- Soft grip skin on the left side of a cat toy car. Claws and fingers will pry at its edge.
- Datum: floor under the axle's middle; x outward, y back, z up, in mm.
- It lies in a recess with round ends of radius 12.75 about y −29.9 and −1.8, at z 21.7. The recess floor is at x 18.1; the flank behind it is 1 mm thick at z 21, and its draft thickens it to 1.12 mm at the highest holes.
- The flank has ten ⌀2.1 holes at (y, z): (−29.9, 32.3), (−37.4, 29.2), (−37.4, 14.2), (−29.9, 11.1), (5.7, 29.2), (−1.8, 32.3), (−16, 32.3), (−21.5, 11.1), (−40.5, 21), (8.8, 21). Behind each there is 1.5 mm of room.
- A power button, 15 × 10.5 with round ends, moves in and out at (−29.2, 21.7).
- A bearing collar, ⌀7.3 at most, comes through at (0, 18.3).
- The turning wheel starts at x 19.6.
- 200,000 a year.

Prying claws rule out a skin that is held only at its middle, so the studs follow the rim. One stretch has none: some 36 mm along the line of studs, low down from (−21.5, 11.1) to (8.8, 21), where the gear cover inside the flank leaves no room for heads. The first 6 mm of that edge lie ahead of the tyre, open to fingers and claws. The rest is behind the wheel, where the tyre runs 2.3 mm off the skin, which keeps fingers out but not a thin claw. So pull at this stretch with a hook on the first samples, at its front end too. Silicone is soft enough for the studs' barbs to be pushed through the flank from outside, and to strip out of the mould's core. The panel is compression moulded, parted on its back.

Each stud is 2 mm thick with a 3 mm head, which tapers to lead it in. At z 21 the head catches 0.05 mm behind the flank and projects 1.25 mm, inside the room there. At the other eight holes the flank is 0.02 to 0.07 mm thicker than the 1.05 mm neck is long, so the neck stretches by up to 7% and draws the skin down.

The skin is 1.1 mm thick, so its face at x 19.2 clears the wheel by 0.4 mm. Its outer edge is rounded by 0.3 mm. Grooves 0.5 mm wide and 0.3 mm deep lean 25 degrees; they stop 1.1 mm short of the rim and leave a plain border round both openings. The button has 0.2 mm of clearance all round, so the soft edge doesn't drag on it.

The model, in build123d:

```python
"""Left panel."""

import math
from functools import cache
from build123d import *

PLAY = 0.05  # round a piece that is only located
SEAM_Z = 21  # the shells part at the widest line, which leaves a hairline round the nose
FLANK_IN_X = 17.1  # the shells are closed behind the panels
PANEL_R, PANEL_Z = 12.7, 21.7
PANEL_FRONT_Y, PANEL_REAR_Y = -29.9, -1.8
PANEL_FACE_X = 19.2
PANEL_SEAT_X = 18.1  # the floor of the panel's recess
STUD_D, STUD_BARB, STUD_HEAD_L, STUD_R = 2, 0.5, 1.2, 10.6  # barbed studs button the panel's rim to the flank
STUD_FRONT_TURNS, STUD_REAR_TURNS, STUD_RUN = (90, 135, 225, 270), (45, 90), [(-16, 1), (-21.5, -1)]  # round both ends, and along the top and the bottom
RIBBING_PITCH, RIBBING_LEAN, RIBBING_W, RIBBING_DEPTH, RIBBING_MARGIN = 1.55, 25, 0.5, 0.3, 1.1
FIELD_Y, FIELD_L, FIELD_H = -26.8, 21.5, 6.4  # smooth field on the right panel
BUTTON_Y, BUTTON_L, BUTTON_H = -29.2, 15, 10.5
KEY_PLAY = 0.15
WHEEL_R = 18.3
AXLE_Z = WHEEL_R
COLLAR_D = 7.3
BASE = (Align.CENTER, Align.CENTER, Align.MIN)


def polar(r, angle, about=(0, 0)):
    return about[0] + r * math.cos(math.radians(angle)), about[1] + r * math.sin(math.radians(angle))


def turned(*points):
    """A body of revolution about z through (radius, z) points."""
    with BuildPart() as body:
        with BuildSketch(Plane.XZ):
            Polygon(*points, align=None)
        revolve(axis=Axis.Z)
    return body.part


def panel_outline(grow):
    """The side panel's outline, in y and z."""
    with BuildSketch() as outline:
        with Locations(((PANEL_FRONT_Y + PANEL_REAR_Y) / 2, PANEL_Z)):
            SlotCenterToCenter(PANEL_REAR_Y - PANEL_FRONT_Y, 2 * (PANEL_R + grow))
    return outline.sketch


def studs():
    """Where the panel's studs stand, in y and z; the two at its ends lie on the seam. The gear cover leaves no room behind the wheel's lower half."""
    ends = [polar(STUD_R, turn, (y, PANEL_Z)) for y, turns in ((PANEL_FRONT_Y, STUD_FRONT_TURNS), (PANEL_REAR_Y, STUD_REAR_TURNS)) for turn in turns]
    return [*ends, *[(y, PANEL_Z + s * STUD_R) for y, s in STUD_RUN], (PANEL_FRONT_Y - STUD_R, SEAM_Z), (PANEL_REAR_Y + STUD_R, SEAM_Z)]


def button_outline(grow):
    """The button's outline, in y and z."""
    with BuildSketch() as outline:
        with Locations((BUTTON_Y, PANEL_Z)):
            SlotOverall(BUTTON_L + 2 * grow, BUTTON_H + 2 * grow)
    return outline.sketch


@cache
def side_panel(left):
    """A soft skin on the closed flank. The left one's outside faces +z; x and y are the car's y and z. The right one is its mirror image with a smooth field."""
    r, catch = STUD_D / 2, FLANK_IN_X - PLAY
    with BuildSketch() as plain:
        with Locations((BUTTON_Y if left else FIELD_Y, PANEL_Z)):
            SlotOverall(*((BUTTON_L + 1.6, BUTTON_H + 1.6) if left else (FIELD_L, FIELD_H)))
        with Locations((0, AXLE_Z)):
            Circle(COLLAR_D / 2 + RIBBING_MARGIN)
    with BuildSketch(Plane.XY.offset(PANEL_FACE_X)) as grooves:
        with Locations(Location(((PANEL_FRONT_Y + PANEL_REAR_Y) / 2, PANEL_Z), RIBBING_LEAN)):
            with GridLocations(RIBBING_PITCH, 0, 31, 1):
                Rectangle(RIBBING_W, 4 * PANEL_R)
        add(panel_outline(-RIBBING_MARGIN), mode=Mode.INTERSECT)
        add(plain.sketch, mode=Mode.SUBTRACT)
    with BuildPart() as panel:
        extrude(Plane.XY.offset(PANEL_SEAT_X) * panel_outline(0), amount=PANEL_FACE_X - PANEL_SEAT_X)
        fillet(panel.faces().sort_by(Axis.Z)[-1].edges(), 0.3)
        extrude([f for f in grooves.sketch.faces() if f.area > 0.5], amount=RIBBING_DEPTH, dir=(0, 0, -1), mode=Mode.SUBTRACT)
        with Locations(*studs()):
            add(turned((0, PANEL_SEAT_X), (r, PANEL_SEAT_X), (r, catch), (r + STUD_BARB, catch), (r + STUD_BARB, catch - 0.3), (r - 0.2, catch - STUD_HEAD_L), (0, catch - STUD_HEAD_L)))
        with Locations((0, AXLE_Z, PANEL_SEAT_X)):
            Cylinder(COLLAR_D / 2, 4, align=BASE, mode=Mode.SUBTRACT)
        if left:
            extrude(Plane.XY.offset(PANEL_SEAT_X) * button_outline(KEY_PLAY + PLAY), amount=4, mode=Mode.SUBTRACT)
        else:
            mirror(about=Plane.XZ, mode=Mode.REPLACE)
    return panel.part


result = side_panel(True)
```
